We need a cushion between a jack's steel saddle and the car, 4,000 a year. It sits in a round dish, 96 mm across at the floor, whose rim stands 6 mm above that floor. Heights below count from the dish's floor.

In the middle a 22 mm washer reaches 2.5 mm up, and a 10.5 mm screw head on it reaches 5.8 mm. Four 8 mm holes, 5 mm deep, lie at ±22 mm in both directions from the centre; use them if you like.

The car puts up to 24.5 kN on it, through painted sills or crossmembers that may be wet or oily. They must not touch the rim or slip. Keep the top below 11 mm, because the jack has to go under low cars. Users should be able to replace the piece without tools.

Paint, oil and grip point to NBR rubber, compression moulded in one piece. A diameter of 94 mm leaves 1 mm all round in the dish. Its studs, border and solid middle touch the car on about 3,500 mm², half the face. Spread over all of that, 24.5 kN is 7 MPa; a sill that covers only part of the pad presses harder.

The pad is 9 mm thick and, unloaded, stands 3 mm above the rim. The tread is 2 mm deep, so even its grooves lie 1 mm above the steel. Square 7 mm studs, set diagonally, give edges in several directions and leave grooves that take up water and oil. A plain 4 mm border surrounds them.

Underneath, a stepped recess clears the washer by 1 mm and the screw head by 1.2 mm. Only 2 mm of rubber is left over the head, so the middle of the tread stays solid.

Four pegs, 8.8 mm across and 3.5 mm long, squeeze into the 8 mm holes. They hold the pad against turning and falling out, and it can be pulled off by hand.

The part in CadQuery (millimetres):

```python
"""Pad."""

import cadquery as cq

PAD_D, PAD_H, TREAD_H, STUD_W, STUD_PITCH, PAD_RIM, PAD_CENTRE = 94, 9, 2, 7, 10.5, 4, 22
PEGS, PEG_D, PEG_H = [(x, y) for x in (-22, 22) for y in (-22, 22)], 8, 3.5  # hold the pad in the saddle

pad = cq.Workplane("XY").circle(PAD_D / 2).extrude(PAD_H).edges().chamfer(1)

# room for the saddle's screw
bore = (
    cq.Workplane("XZ")
    .polyline([(0, 0), (27 / 2, 0), (26.5 / 2, 3.5), (15 / 2, 3.5), (14 / 2, 7), (0, 7)])
    .close()
    .revolve(360, (0, 0, 0), (0, 1, 0))
)

pegs = (
    cq.Workplane("XY", origin=(0, 0, -PEG_H))
    .pushPoints(PEGS)
    .circle((PEG_D + 0.8) / 2)
    .extrude(PEG_H)
    .faces("<Z")
    .edges()
    .chamfer(0.6)
)

steps = [(i - 3.5) * STUD_PITCH for i in range(8)]
grid = [(x, y) for x in steps for y in steps]
studs = (
    cq.Workplane("XY", origin=(0, 0, PAD_H - TREAD_H))
    .pushPoints([p for p in grid if PAD_CENTRE / 2 + 4 < (p[0] ** 2 + p[1] ** 2) ** 0.5 < PAD_D / 2 - PAD_RIM - 2])
    .rect(STUD_W, STUD_W)
    .extrude(TREAD_H)
    .edges("|Z")
    .fillet(1)
    .rotate((0, 0, 0), (0, 0, 1), 45)
)
tread = (
    cq.Workplane("XY", origin=(0, 0, PAD_H - TREAD_H))
    .circle(PAD_D / 2 - PAD_RIM)
    .circle(PAD_CENTRE / 2)
    .extrude(TREAD_H)
    .cut(studs)
)

result = pad.cut(bore).union(pegs).cut(tread)
```
